- Joins the upper end of a gas spring to the flat underside of a plastic tank that tips open.
- Datum: that underside, and the middle of the spring's eye, which is 20 mm wide with its axis 24 mm below.
- The eye turns on a 10 mm shoulder screw, 20 mm long, with 13 mm of M8 thread.
- The tank has two M6 brass inserts, 90 mm apart along the spring's swing plane, centred on the eye's axis but 9 mm to one side of its middle. Their spacing varies by up to 1.5 mm.
- Thrust: up to 310 N with the tank shut, mostly upward into the tank. The tank tips by 80°; the spring then lies only 14° off the underside and pushes with about 250 N, mostly along it. A tilted bracket would bend the spring's rod.
- Damp; 300 a year.

The plastic floor is soft, so the thrust should press the bracket flat and not prise at its screws. The bracket is an angle of 5 mm S235, laser-cut, folded, tapped and powder-coated. Its flange lies over the eye. Turned the other way, the thrust would act outside the flange and tip it. With the tank fully open, 242 N runs along the underside and only 61 N into it. This does prise a little: about the flange's end, 242 x 24 - 61 x 60 gives 2.1 N m, or about 20 N on the screw 105 mm away, which an M6 bears easily.

The flange is 120 mm long and 36 wide. It spreads 310 N over the plastic and reaches past both inserts. One screw hole is round, 6.6 mm; the other is a slot with 3 mm of travel, for the inserts' varying spacing.

The leg stands beside the eye and is tapped M8 for the shoulder screw, with a lock nut behind. The eye's middle is 12.5 mm from the leg's, which bends it with 3.9 N m. At the hole, 77 mm of width is left, so the stress is about 12 MPa. Below the flange the leg tapers to a rounded tip.

The part in CadQuery (millimetres):

```python
"""Strut bracket. Under the tank; it takes the head of the gas spring. Its flange lies over the eye, so that the thrust presses it flat on the shut tank.
Drawn where it sits in the machine, z up: the tank's underside is z = 694, and the eye's middle is at (-175, -10, 670)."""

import cadquery as cq

CLEAR = {3: 3.4, 4: 4.5, 5: 5.5, 6: 6.6, 8: 9, 10: 11, 12: 13}  # clearance holes
THICK = 5
SEAM_Z = 686
SEAM_GAP = 8
UPPER_Z = SEAM_Z + SEAM_GAP
STRUT_X, STRUT_HEAD, STRUT_EYE_W = -175, (-10, 670), 20  # the gas spring's pins
EAR_SLOT = 3

(y, z), x = STRUT_HEAD, STRUT_X - STRUT_EYE_W / 2 - THICK  # x: the web's outer face
bolt_x = STRUT_X + 9

# The bent sheet: a web beside the eye and a flange over it
sheet = (
    cq.Workplane("XZ", origin=(0, y, 0))
    .polyline([
        (x, z - 13),
        (x, UPPER_Z),
        (bolt_x + 12, UPPER_Z),
        (bolt_x + 12, UPPER_Z - THICK),
        (x + THICK, UPPER_Z - THICK),
        (x + THICK, z - 13),
    ])
    .close()
    .extrude(60, both=True)
)
sheet = sheet.edges(cq.selectors.NearestToPointSelector((x, y, UPPER_Z))).fillet(2 * THICK)
sheet = sheet.edges(
    cq.selectors.NearestToPointSelector((x + THICK, y, UPPER_Z - THICK))
).fillet(THICK)

# The side view: the web narrows toward the eye
side = (
    cq.Workplane("YZ", origin=(STRUT_X, y, 0))
    .polyline([
        (60, UPPER_Z),
        (60, z + 8),
        (14, z - 13),
        (-14, z - 13),
        (-60, z + 8),
        (-60, UPPER_Z),
    ])
    .close()
    .extrude(50, both=True)
    .edges("|X and <Z")
    .fillet(10)
)

result = (
    sheet.intersect(side)
    # two screws into a rotomoulding: a hole, and a slot in line with it
    .copyWorkplane(cq.Workplane("XY", origin=(bolt_x, y, UPPER_Z)))
    .moveTo(0, 45)
    .circle(CLEAR[6] / 2)
    .moveTo(0, -45)
    .slot2D(EAR_SLOT + CLEAR[6], CLEAR[6], 90)
    .cutBlind(-8)
    # the gas spring's pin
    .copyWorkplane(cq.Workplane("YZ", origin=(x, y, z)))
    .circle(8 / 2)
    .cutBlind(8)
)
```
